This panel closes the rear of a cabinet drawer and holds its two sides at the right spacing. The sides are 0.6 mm sheet, 150 mm high, with outer faces 379.6 mm apart. Heights are from their middle. Each side ends in two hooks, 8 mm wide with a 5 mm nose pointing up, centred at -55 and 36 mm, and offers a screw hole 8 mm inside its outer face at 63 mm. The drawer's floor has another at mid-width, at -67 mm. A ball slide 35 mm high runs along the outside of each side at mid-height, and its room there may vary by only a few tenths of a millimetre. The cabinet's opening is 406 mm wide, and 14 mm is free behind the sides when the drawer is shut. Hands reach over the upper edge. The works needs 6,000 a year.

The slots for the hooks set the box's width, so they are laser cut in one flat of 0.6 mm DC01, 1.2 mm wide. That leaves 0.15 mm of play a side after coating. They lie right at the sides' faces, and the panel needs metal beyond them. It therefore extends 4 mm past each side, to 387.6 mm, and is notched 41 mm high in the middle to let the slides pass.

The buyer puts the panel over the hooks and lowers it, and the upward noses hold it. Three M4 screws then lock it, into weld nuts on the rear face behind 4.5 mm holes.

The upper rim is hemmed for the hands. The lower edge has a 10 mm flange, which stiffens the sheet and leaves 4 mm free behind it. Nuts go on before the powder coat.

The part in FreeCAD (millimetres):

```python
"""Drawer back."""

import math

import FreeCAD as App
import Part
from FreeCAD import Vector

T = 0.6
BEND_R = 1.0  # inside
HEM = 5  # its inside radius is half the thickness
TAB_W = 8
HOOK_H = 5
CLOSE = 0.6
CLEAR = 4.5
WIDTH = 450
STILE = 22
OPENING = WIDTH - 2 * STILE
GAP = 3
SLIDE_H = 35
SLIDE_W, SLIDE_FLOAT = 12.7, 0.5  # the coats take 0.15 of the float
SLIDE_ROOM = SLIDE_W + SLIDE_FLOAT
BOX_W, BOX_H = OPENING - 2 * SLIDE_ROOM, 150
BOX_SCREW_X, BOX_SCREW_Z = BOX_W / 2 - 8, BOX_H / 2 - 12  # 8 inside the sides' outer faces, 12 below the upper rim
HOOK_Z, EAR = (-55, 36), 4  # front and back hang on the sides' hooks, and their slots set the width of the box
TRAY_H = 15
BACK_FLANGE = 10
TRAY_SCREW_Z = -BOX_H / 2 + T + TRAY_H / 2
BOX_HOLES = [(-BOX_SCREW_X, BOX_SCREW_Z), (BOX_SCREW_X, BOX_SCREW_Z), (0, TRAY_SCREW_Z)]  # in front and back: two sides and the bottom
BOTH = (-1, 1)


def cutter(x, y, length, height):
    """A block through the sheet, centred on x, y."""
    return Part.makeBox(length, height, T, Vector(x - length / 2, y - height / 2, 0))


def box_end(body):
    """Holes and slots for the sides and the bottom, about the middle of a drawer's front or back."""
    holes = [Part.makeCylinder(CLEAR / 2, T, Vector(x, y, 0)) for x, y in BOX_HOLES]
    slots = [
        cutter(s * (BOX_W - T) / 2, z - (HOOK_H + CLOSE) / 2, T + CLOSE, TAB_W + HOOK_H + CLOSE)
        for s in BOTH
        for z in HOOK_Z
    ]
    return body.cut(holes + slots)


width = BOX_W + 2 * EAR
edge = BOX_H / 2
bend = BEND_R + T
radius = 1.5 * T


def point(y, z):
    """A point of the section, at the left end."""
    return Vector(-width / 2, y, z)


def line(a, b):
    return Part.LineSegment(point(*a), point(*b)).toShape()


def arc(a, b, c):
    return Part.Arc(point(*a), point(*b), point(*c)).toShape()


# the section, from the flange at the bottom to the hem at the top
diagonal = math.sqrt(0.5)
outer_mid = (-edge + bend - bend * diagonal, bend - bend * diagonal)
inner_mid = (-edge + bend - BEND_R * diagonal, bend - BEND_R * diagonal)
section = Part.Wire([
    line((-edge, BACK_FLANGE), (-edge, bend)),
    arc((-edge, bend), outer_mid, (-edge + bend, 0)),
    line((-edge + bend, 0), (edge - radius, 0)),
    arc((edge - radius, 0), (edge, radius), (edge - radius, 2 * radius)),
    line((edge - radius, 2 * radius), (edge - HEM, 2 * radius)),
    line((edge - HEM, 2 * radius), (edge - HEM, 2 * radius - T)),
    line((edge - HEM, 2 * radius - T), (edge - radius, 2 * radius - T)),
    arc((edge - radius, 2 * radius - T), (edge - T, radius), (edge - radius, T)),
    line((edge - radius, T), (-edge + bend, T)),
    arc((-edge + bend, T), inner_mid, (-edge + T, bend)),
    line((-edge + T, bend), (-edge + T, BACK_FLANGE)),
    line((-edge + T, BACK_FLANGE), (-edge, BACK_FLANGE)),
])
back = Part.Face(section).extrude(Vector(width, 0, 0))

back = back.cut([cutter(s * width / 2, 0, 2 * EAR, SLIDE_H + 2 * GAP) for s in BOTH])  # passes the slides
result = box_end(back)
Part.show(result)
```
